A wire feeder rides on a welded aluminium shelf above a robot's elbow. Please design the cross members of its frame: three per shelf, 900 a year, all alike if possible.

They fit between two 30 mm square rails whose inner faces are 265 mm apart, and under an 8 mm top plate. The frame is 30 mm high. Two of the three also rest on insulators over the arm's pads, where M8 screws pull the shelf down through plate and cross member. Measured from one rail's inner face, the screws are at 27 and 107 mm.

Welding current must not reach the arm. Each screw therefore wears a phenolic bush, 11.6 mm across, which reaches 21 mm into the cross member from above. Feeder and hoses weigh about 10 kg; allow 300 N when the arm jerks.

The M8 screws clamp straight through this part, and a thin-walled tube would be squeezed flat under them. So it is solid 30 × 30 bar in 6063-T6, which welds well to the aluminium rails.

Strength is no issue. In the bar that only the rails carry, 300 N in the middle of 265 mm gives 16 Nm at the hole 107 mm in, and 16,000 / 2,700 mm³ is 6 MPa. The two on pads reach 158 mm past that hole. All 300 N at their far end would give 47 Nm there, and 47,400 / 2,700 mm³ is 18 MPa.

Each bar is sawn square to 265 mm, to fit between the rails without further cutting. Two 12 mm holes go right through at 27 and 107 mm. They take the 11.6 mm bush, and below the bush's end they still leave 2 mm of air round the screw, so metal never touches metal.

All three bars get the holes, although one does not rest on pads. One saw length and one drill jig then cover the lot, and any bar fits any of the three places.

The part in build123d (millimetres):

```python
"""Shelf bar. Solid, since screws clamp it. It lies along Y, its top at z = 15; the rail face from which the screws are measured is at y = -67."""

import math
from build123d import *

X, Y, Z = Vector(1, 0, 0), Vector(0, 1, 0), Vector(0, 0, 1)
CUT = Mode.SUBTRACT


def facing(way, x=0, y=0, z=0):
    """The plane through a point that looks along way."""
    return Plane((x, y, z), x_dir=Y if abs(way.X) > 0.5 else X, z_dir=way)


def grid(xs, ys):
    return [(x, y) for x in xs for y in ys]


def oblong(x0, x1, y0, y1, r=0):
    return [(x0, y0, r), (x1, y0, r), (x1, y1, r), (x0, y1, r)]


def square(side, r=0):
    return oblong(-side / 2, side / 2, -side / 2, side / 2, r)


SHELF_Y = (-97, 228)
BAR = (30, 30, 3, 2)
SHELF_PADS = grid((-80, 70), (-40, 40))
BUSH_D = 12


def sketch(corners, at=Plane.XY):
    """A face through corners (x, y) or (x, y, radius)."""
    edges, ends = [], []
    for before, corner, after in zip(corners[-1:] + corners[:-1], corners, corners[1:] + corners[:1]):
        c = Vector(*corner[:2])
        if len(corner) > 2 and corner[2]:
            u, v = ((Vector(*other[:2]) - c).normalized() for other in (before, after))
            half, r = math.radians(u.get_angle(v)) / 2, corner[2]
            a, b = (c + way * (r / math.tan(half)) for way in (u, v))
            edges.append([Edge.make_three_point_arc(a, c + (u + v).normalized() * (r / math.sin(half) - r), b)])
        else:
            a = b = c
            edges.append([])
        ends.append((a, b))
    for arc, (_, start), (end, _) in zip(edges, ends, ends[1:] + ends[:1]):
        if (end - start).length > 1e-6:
            arc.append(Edge.make_line(start, end))
    return at * Face(Wire([edge for pair in edges for edge in pair]))


def prism(corners, z0, z1, at=Plane.XY, mode=Mode.ADD):
    extrude(sketch(corners, at.offset(z0)), z1 - z0, dir=at.z_dir, mode=mode)


def discs(d, z0, z1, at=Plane.XY, points=((0, 0),), mode=Mode.ADD):
    add([at * Solid.make_cylinder(d / 2, z1 - z0, Plane((x, y, z0))) for x, y in points], mode=mode)


def noted(p, **feature):
    vars(p).setdefault("features", []).append(feature)


def finished(p):
    part = p.part
    part.features = vars(p).get("features", [])
    return part


def drilled(p, at, points, d, depth, kind="hole"):
    """kind: a plain "hole", a "reamed" or "blind reamed" one, a flat "counterbore", or a hole for the "fixture"."""
    discs(d, -depth, 0, at, points, CUT)
    noted(p, kind=kind, at=at, points=points, d=d, depth=depth)


with BuildPart() as p:
    prism(square(BAR[0]), SHELF_Y[0] + BAR[0], SHELF_Y[1] - BAR[0], facing(Y))
    drilled(p, facing(Z, z=BAR[1] / 2), [(0, y) for _, y in SHELF_PADS[:2]], BUSH_D, BAR[1])

result = finished(p)
```
